This part closes the front of a filament drive in a printing head and carries the small motor that selects one of four filaments. Datum is the feed shaft's axis on the nozzle's axis, y back, holes as (x, z). The frame behind ends at y = −11, with posts for 2.2 mm tapping screws at (±23.3, 11), (±23.3, −8) and (±23.3, −29). The feed shaft's front bearing, 4 × 9 × 4 mm, begins there and takes 34 N. Arm pivots of 3 mm at (±16.5, 8) end at y = −14 and press with 35 N; 2.5 mm axles at (±13.2, 28) and (±12.3, −10) end at y = −12; a 3 mm camshaft passes at (0, 16). Four sensor boards, 1 mm thick, have tabs 4 mm high at (±22.3, 28.5) and (±18.7, −21), and two 2 mm posts stand at (±16.3, −6); all these end at y = −12.8. Two filament ways, 2.2 mm wide, are open toward this part from z = −3.6 to −15.5 and from −21.2 to −24, over and under the levers that sense the filament; going down, they draw in from x = ±5.4, y = −5.4 to x = ±1.6, y = −2.3. The levers' springs, 2.4 mm thick, stand at x = ±9, y = −5.95 on ledges at z = −22.8, in cradles open the same way. This part closes ways and cradles. Leads pass its sides beyond x = ±21.6, from z = 15 to 23. The motor's face lies at y = −21.3, its ears at (±15.5, −9), and its gear turns from y = −19.8 to −16.8. A circuit board sits at y = −21.5 on (±15, 28), and a window cover at y = −20.4 on (±23.3, 38.2) and (±23.3, −29). Plan for 200,000 yearly.

Everything here is a hole or a rib facing back, or a post facing forward, so a 2 mm plate with bosses in front and ribs behind does it, moulded in one pull in glass-filled PA6.

The bearing sits in a 12.4 mm boss with a 1 mm lip in front. The boss ends at y = −16, which leaves the motor's gear 0.8 mm of room.

Shafts and pins already stand in the frame when this part goes on, so their holes have 0.08 to 0.15 mm of play and flared mouths; all of them must find their holes at once. The pivots reach 3 mm into their seats. The flare takes 0.5 mm of that and the chamfer on the pivots' ends 0.3 mm, so they bear on 2.2 mm, which puts 35 N at 5.3 MPa.

Posts bring motor, board and window cover to their own heights. At (±23.3, −29) the post is bored through, so one long screw holds cover and bracket on the frame. Ribs 1.4 mm thick along the top and bottom edges stiffen the plate.

The part in CadQuery (millimetres):

```python
"""Selector bracket."""

import math
import cadquery as cq

DRAFT = 0.6  # moulded walls
RIB_DRAFT = 1
PILOT = 1.75  # for 2.2 mm tapping screws
PASS = 2.5  # clearance for them
LEAD_IN = 0.5  # chamfer at the mouth of a seat
DISPLAY_FLANGE = -20.4
DISPLAY_SCREWS = [(-23.3, 38.2), (23.3, 38.2)]
ROOM, FLOOR = 11, 2  # half the depth between core frame and bracket, and their floors
FRAME_HALF, FRAME_TOP, FRAME_BOTTOM = 26.3, 40.6, -32.5
BRACKET_SCREWS = [(x, z) for x in (-23.3, 23.3) for z in (11, -8)]
LONG_SCREWS = [(-23.3, -29), (23.3, -29)]
CABLE_GROOVES = [(21.6, 15, 23), (24.4, 0.6, 7.6)]  # for leads, in both sides: floor, from, to; this part has only the first
FILAMENT_Y = 5.5
WAY = 1.1
WAY_MERGE = -44
WAY_BEND_X, WAY_BEND_Y, WAY_SPANS = (6.4, 12), (FILAMENT_Y, 0), [(-3.6, -15.5), (-21.2, -24)]  # offset and top of each S-bend; heights over and under the lever
CAM_Z = 16
CAMSHAFT_D = 3
ARM_PIVOT = (16.5, 8)
ARM_PIN = (-14, 16)
SELECTOR_MODULE = 0.6
SELECTOR_TEETH = 18
CAM_TEETH = 42
SELECTOR_Z = CAM_Z - SELECTOR_MODULE * (SELECTOR_TEETH + CAM_TEETH) / 2
SELECTOR_FACE, SELECTOR_OFFSET, SELECTOR_EARS = -21.3, 7, 15.5
FRONT_BOARD_Y = -21.5
FRONT_BOARD_SCREWS = [(-15, 28), (15, 28)]
MOTION_WHEEL = (13.2, 28)
AXLE_D, AXLE_LENGTH, PIN_PLAY = 2.5, 24, 0.08  # of motion wheels and presence levers
PRESENCE_PIVOT = (12.3, -10)
PRESENCE_BOTTOM = WAY_SPANS[1][1]
PRESENCE_POST, PRESENCE_SPRING = (16.3, -6), (9, -22.8, -18.6)  # x, z; x, foot, top
HUB_Y = 5.95
SENSOR_BOARDS, SENSOR_TAB = [(21.8, 28.5), (18.2, -21)], (1, 4)  # inner face and height, upper and lower; thickness and width of their tabs


def both_sides(*points):
    return [(side * x, z) for x, z in points for side in (-1, 1)]


def forward(y):
    """A workplane at y that faces the front, with coordinates (x, z)."""
    return cq.Workplane("XZ", origin=(0, y, 0))


def backward(y):
    """A workplane at y that faces the back, with coordinates (z, x)."""
    return cq.Workplane("ZX", origin=(0, y, 0))


def boss(d, points, start, end):
    return forward(start).pushPoints(points).circle(d / 2).extrude(start - end, taper=RIB_DRAFT)


def screw_holes(d, points, start, end):
    """Holes from the front, narrowing towards the back."""
    return backward(start).pushPoints([(z, x) for x, z in points]).circle(d / 2).extrude(end - start, taper=DRAFT)


def s_bend(offset, top, z):
    """How far a filament is from the nozzle's axis at height z, on two equal arcs."""
    length = top - WAY_MERGE
    radius = (length ** 2 + offset ** 2) / (4 * offset)
    sag = lambda run: radius - math.sqrt(radius ** 2 - run ** 2)
    return offset - sag(top - z) if top - z < length / 2 else sag(z - WAY_MERGE)


def along_bend(workplane, bend, near, far, top, bottom):
    """A band that follows an S-bend, between two distances from the filament."""
    turn = (bend[1] + WAY_MERGE) / 2
    heights = [top, *([turn] if top > turn > bottom else []), bottom]
    point = lambda shift, z: (z, s_bend(*bend, z) + shift)
    band = workplane.moveTo(*point(near, top))
    for high, low in zip(heights, heights[1:]):
        band = band.threePointArc(point(near, (high + low) / 2), point(near, low))
    band = band.lineTo(*point(far, bottom))
    heights.reverse()
    for low, high in zip(heights, heights[1:]):
        band = band.threePointArc(point(far, (high + low) / 2), point(far, high))
    return band.close()


SELECTOR_CAN_Z = SELECTOR_Z - SELECTOR_OFFSET
SELECTOR_SCREWS = [(side * SELECTOR_EARS, SELECTOR_CAN_Z) for side in (-1, 1)]
CRADLE = 1.8

face, front, half = -ROOM, -ROOM - FLOOR, FRAME_HALF

plate = (
    cq.Sketch()
    .push([(0, (FRAME_TOP + FRAME_BOTTOM) / 2)])
    .rect(2 * half, FRAME_TOP - FRAME_BOTTOM)
    .reset()
    .vertices()
    .fillet(3)
)
bracket = forward(face).placeSketch(plate).extrude(FLOOR, taper=RIB_DRAFT)
bracket = bracket.union(boss(12.4, [(0, 0)], front, face - 5))
bracket = bracket.union(
    forward(front)
    .pushPoints([(0, FRAME_TOP - 1.1), (0, FRAME_BOTTOM + 1.1)])
    .rect(38, 1.4)
    .extrude(3, taper=RIB_DRAFT)
)
for points, height in ((DISPLAY_SCREWS, DISPLAY_FLANGE), (SELECTOR_SCREWS, SELECTOR_FACE), (FRONT_BOARD_SCREWS, FRONT_BOARD_Y)):
    bracket = bracket.union(boss(4.5, points, front, height))
    bracket = bracket.cut(screw_holes(PILOT, points, height, front - 0.5))
bracket = bracket.union(boss(5.2, LONG_SCREWS, front, DISPLAY_FLANGE))
bracket = bracket.cut(screw_holes(PASS + 0.2, LONG_SCREWS + BRACKET_SCREWS, DISPLAY_FLANGE, face))

bore = [(0, 0), (9.4, 0), (8.98, 1.1), (8.98, 4), (6.5, 4), (6.5, 5), (0, 5)]  # diameter, depth
bracket = bracket.cut(
    cq.Workplane("XY")
    .polyline([(d / 2, face - depth) for d, depth in bore])
    .close()
    .revolve(360, (0, 0, 0), (0, 1, 0))
)

# What core frame and bracket both locate
pin_end = 0.15 - ARM_PIN[0]
bracket = bracket.union(boss(5.4, both_sides(ARM_PIVOT), front, -(pin_end + 1.15)))
for d, points, end in (
    (3 + PIN_PLAY, both_sides(ARM_PIVOT), pin_end),
    (AXLE_D + PIN_PLAY, both_sides(MOTION_WHEEL, PRESENCE_PIVOT), AXLE_LENGTH / 2 + 0.15),
    (CAMSHAFT_D + 0.15, [(0, CAM_Z)], ROOM + FLOOR),
    (2.1, both_sides(PRESENCE_POST), ROOM + FLOOR),
):
    seats = forward(face).pushPoints(points)
    bracket = bracket.cut(seats.circle(d / 2).extrude(end - ROOM))
    bracket = bracket.cut(seats.circle(d / 2 + LEAD_IN).extrude(LEAD_IN, taper=40))

thick, wide = (size + 2 * PIN_PLAY for size in SENSOR_TAB)
tabs = forward(face).pushPoints(both_sides(*((x + SENSOR_TAB[0] / 2, z) for x, z in SENSOR_BOARDS)))
bracket = bracket.cut(tabs.rect(thick, wide).extrude(FLOOR))
bracket = bracket.cut(tabs.rect(thick + 2 * LEAD_IN, wide + 2 * LEAD_IN).extrude(LEAD_IN, taper=40))

# Ribs that close the lower filament ways and the cradles of the levers' springs
beyond_way = (
    along_bend(cq.Workplane("ZY"), WAY_BEND_Y, WAY, WAY + ROOM, 0, PRESENCE_BOTTOM - 1)
    .extrude(ROOM, both=True)
    .mirror("XZ")
)
for top, bottom in WAY_SPANS:
    lid = -(s_bend(*WAY_BEND_Y, top) + WAY)
    mouth = (
        cq.Workplane("YZ")
        .polyline([(lid - 0.6, top), (lid + 0.8, top - 2.4), (lid + 0.8, top)])
        .close()
        .extrude(ROOM, both=True)
    )
    rib = (
        along_bend(backward(face), WAY_BEND_X, 0.1 - WAY, WAY - 0.1, top, bottom)
        .extrude(-3 - face, taper=DRAFT)
        .intersect(beyond_way)
        .cut(mouth)
    )
    bracket = bracket.union(rib).union(rib.mirror("YZ"))

spring_x, ledge, _ = PRESENCE_SPRING
bracket = bracket.union(
    backward(face)
    .pushPoints([(ledge + (CRADLE + 0.25) / 2, side * spring_x) for side in (-1, 1)])
    .rect(CRADLE - 0.25, 2.2)
    .extrude(ROOM - HUB_Y - 1.35, taper=DRAFT)
)

groove_x, low, high = CABLE_GROOVES[0]
bracket = bracket.cut(
    forward(face)
    .pushPoints(both_sides(((groove_x + half + 1) / 2, (low + high) / 2)))
    .rect(half + 1 - groove_x, high - low)
    .extrude(FLOOR)
    .edges("|Y")
    .fillet(0.6)
)

result = bracket
```
